Rear wall of a two-tier 192 V battery cabinet. Positions (x, z) in mm: right of the middle, seen from the front; above the floor.

- Fits under a cover: x ±92.5 (91.5 above 311), z up to 335.
- Screws to M4 frame threads at (±70, 29.5), (±70, 178.3), (-70, 327.1), (15, 327.1) and (6.5, 91.2/111.2/240/260). The shelf's pair, at 178.3, bears at most 98 N.
- Takes M4 screws from outside for the cover (±83, 100/250), breaker lid (50, 193/307), ports (32 above and below the middle of each) and port covers (48 above and below it).
- Lets a 35.6 x 85 breaker tilt out at (50, 250).
- Passes ports 19 wide, 51 high, at (34, 94) and (63, 94).
- Clears 6.6 mm leads turning in at the left edge, z 68.7, 133.7, 217.5, 282.5.
- Vents below both tiers' ceilings, z 169.8 and 318.6; stops a 12 mm finger.
- Backs 40 mm rubber buffers at (-23, 101.2/250).
- Earthed through its screws.
- Indoors; 3,000 a year.

The panel joins the frame, closes the back and holds what is screwed on there from outside. It is 1.2 mm steel, punched and bent, then powder coated with threads and earth faces masked.

Even if one of the shelf's two screws took all 98 N, its hole would bear only 98 / (4 x 1.2) = 20 MPa.

Nobody can hold a nut behind a closed cabinet, so fourteen collars are drawn inwards and tapped. With the sheet they are 2.4 mm deep, which gives an M4 screw 2.4 / 0.7 = 3.4 turns.

The 40 x 100 mm hatch leaves 2.2 mm beside the breaker and 7.5 mm above and below it, so that it can tilt. The port windows have 0.3 mm all round and leave a 9.4 mm web between them.

Flanges 14 mm deep stiffen the top and sides. The side ones are in three lengths, which end clear of where the leads turn in.

Eighteen slots, 24 x 3 mm, sit just below the two ceilings, where warm air gathers. They are too narrow for a finger.

The part in build123d (millimetres):

```python
"""Rear panel."""

from build123d import *

WIDTH = 187
HEIGHT = 336
CASE_L = 475
FOOT_H = 21
COVER_T, WALL_T, PAN_T, BEND_R = 1, 1.2, 1.5, 1.2
BEND_SHARE = 0.8  # thicker sheet is bent on this share of its thickness
COLLAR_H = 1.2  # drawn and tapped collars: with the sheet, 3.4 turns of M4 or more, which bear more than a class 4.8 screw
COVER_PLAY = 0.5  # between the cover and the walls and bezel
M4 = 4
M4_CLEAR = 4.5
SIDES, TIERS = (-1, 1), (0, 1)
INNER_X = WIDTH / 2 - COVER_T
WALL_X, WALL_TOP = INNER_X - COVER_PLAY, HEIGHT - COVER_T - COVER_PLAY
PANEL_Y = CASE_L - COVER_T  # outer face of the rear panel
REAR_Y = PANEL_Y - WALL_T
LIP_SCREW_X = 83
LIP_SCREW_ZS = (100, 250)
BATTERY_W = 65
BATTERY_H = 94
STRAP_T = 3
STRAP_X = INNER_X - PAN_T - STRAP_T
FILM_T = 0.25
PAD_SQUEEZED = 8.75
CUSHION_T = 3
CUSHION_PLAY = 0.6
TRAY_H = 13.7
LID_X = FILM_T + PAD_SQUEEZED - STRAP_X
PARTITION_X = LID_X + BATTERY_H
PAD_UP = TRAY_H + BATTERY_W  # pads and buffers bear on both layers
BAY_H = TRAY_H + 2 * BATTERY_W + CUSHION_PLAY + CUSHION_T
BAY_X = PARTITION_X + PAN_T
RETAINER_T = 2
BREAKER_X = 50
BREAKER_Z = 250
HATCH_W = 40
HATCH_H = 100
LID_SCREW_UP = 57
PORT_W = 51
PORT_H = 19
PORT_SCREW_X = 32
PORT_XS = (34, 63)
PORT_Z = 94
PORT_PLAY = 0.6
GUARD_HOLE_X = 48
BASE_H, PAN_H, WALL_FLANGE, PAN_SCREW_UP, PAN_SCREW_X = 20, 13.5, 14, 8.5, 70
PAN_ZS = [FOOT_H + k * (PAN_T + BAY_H) for k in range(3)]
FLOOR_ZS = [PAN_ZS[tier] + PAN_T for tier in TIERS]
BASE = ((-INNER_X, INNER_X), BASE_H, (-PAN_SCREW_X, PAN_SCREW_X))  # a pan's sides, its height, and its screws in the walls
SHELF = ((-STRAP_X, STRAP_X), PAN_H, (-PAN_SCREW_X, PAN_SCREW_X))
TOP_PLATE = ((-STRAP_X, BAY_X + 12), PAN_H, (-PAN_SCREW_X, PARTITION_X))
PARTITION_SCREW_X = PARTITION_X - 8.5
EAR_SCREW_PITCH = 20
REAR_FLANGE_ZS = [(84, 120), (150, 202), (232, 268)]  # notched where the leads turn in
OUTLET_L, OUTLET_W, OUTLET_PITCH, OUTLET_ROWS, OUTLET_XS, OUTLET_ZS = 24, 3, 7, 3, (-60, -30, 0), (159, 308)
UP = (Align.CENTER, Align.CENTER, Align.MIN)
Y = Vector(0, 1, 0)


def facing(way, *points):
    """A place at each point, with its z axis along way."""
    return [Plane(point, z_dir=way).location for point in points]


def grid(columns, rows, pitch_u, pitch_v, u=0, v=0):
    return [(u + (i - (columns - 1) / 2) * pitch_u, v + (j - (rows - 1) / 2) * pitch_v) for i in range(columns) for j in range(rows)]


def bend_radius(t):
    return max(BEND_R, BEND_SHARE * t)


def folded(t, way, start, end, *corners):
    """Sheet t thick, bent at the corners of its middle line, from start to end along way."""
    plane = {"x": Plane.YZ.offset(start), "y": Plane.XZ.offset(-end), "z": Plane.XY.offset(start)}[way]
    with BuildPart() as strip:
        with BuildSketch(plane):
            with BuildLine():
                FilletPolyline(*corners, radius=bend_radius(t) + t / 2)
            trace(line_width=t)
        extrude(amount=end - start)
    return strip.part


def collars(places, d, t):
    """Tapped collars, drawn up out of the face that the places lie on."""
    with Locations(*places):
        Cylinder((d + t) / 2, COLLAR_H, align=UP)
        Cylinder(d / 2, 2 * t + 0.2, mode=Mode.SUBTRACT)


def holes(places, d):
    with Locations(*places):
        Cylinder(d / 2, 2 * RETAINER_T + 0.2, mode=Mode.SUBTRACT)


def ear_screws(y, floor=0):
    return [(PARTITION_SCREW_X, y, floor + PAD_UP + s * EAR_SCREW_PITCH / 2) for s in SIDES]


def wall_screws(y):
    pans = [(x, y, z + PAN_SCREW_UP) for z, (_, _, xs) in zip(PAN_ZS, (BASE, SHELF, TOP_PLATE)) for x in xs]
    return pans + [at for floor in FLOOR_ZS for at in ear_screws(y, floor)]


LIP_SCREWS = [(s * LIP_SCREW_X, CASE_L, z) for s in SIDES for z in LIP_SCREW_ZS]
REAR_SCREWS = wall_screws(PANEL_Y)
LID_SCREWS = [(BREAKER_X, PANEL_Y, BREAKER_Z + s * LID_SCREW_UP) for s in SIDES]
PORT_SCREWS, GUARD_SCREWS = ([(x, PANEL_Y, PORT_Z + s * half) for x in PORT_XS for s in SIDES] for half in (PORT_SCREW_X, GUARD_HOLE_X))
OUTLETS = [at for x in OUTLET_XS for z in OUTLET_ZS for at in grid(1, OUTLET_ROWS, 0, OUTLET_PITCH, x, z)]


def make_wall(outside, tip, flange_zs):
    """An end wall with its outer face at y = outside, and top and side flanges that end at y = tip."""
    y = outside + (WALL_T if tip > outside else -WALL_T) / 2
    x, top, flat_x = WALL_X - WALL_T / 2, WALL_TOP - WALL_T / 2, WALL_X - WALL_T - BEND_R
    with BuildPart() as wall:
        for zs in flange_zs:
            add(folded(WALL_T, "z", *zs, (-x, tip), (-x, y), (x, y), (x, tip)))
        add(folded(WALL_T, "x", -flat_x, flat_x, (y, FOOT_H), (y, top), (tip, top)))
    return wall.part


with BuildPart() as panel:
    add(make_wall(PANEL_Y, PANEL_Y - WALL_FLANGE, REAR_FLANGE_ZS))
    holes(facing(Y, *REAR_SCREWS), M4_CLEAR)
    collars(facing(-Y, *[(x, REAR_Y, z) for x, _, z in LIP_SCREWS + LID_SCREWS + PORT_SCREWS + GUARD_SCREWS]), M4, WALL_T)
    with BuildSketch(Plane.XZ.offset(-PANEL_Y)):
        with Locations((BREAKER_X, BREAKER_Z)):
            Rectangle(HATCH_W, HATCH_H)
        with Locations([(x, PORT_Z) for x in PORT_XS]):
            Rectangle(PORT_H + PORT_PLAY, PORT_W + PORT_PLAY)
        with Locations(OUTLETS):
            SlotOverall(OUTLET_L, OUTLET_W)
    extrude(amount=WALL_T, mode=Mode.SUBTRACT)

result = panel.part
```
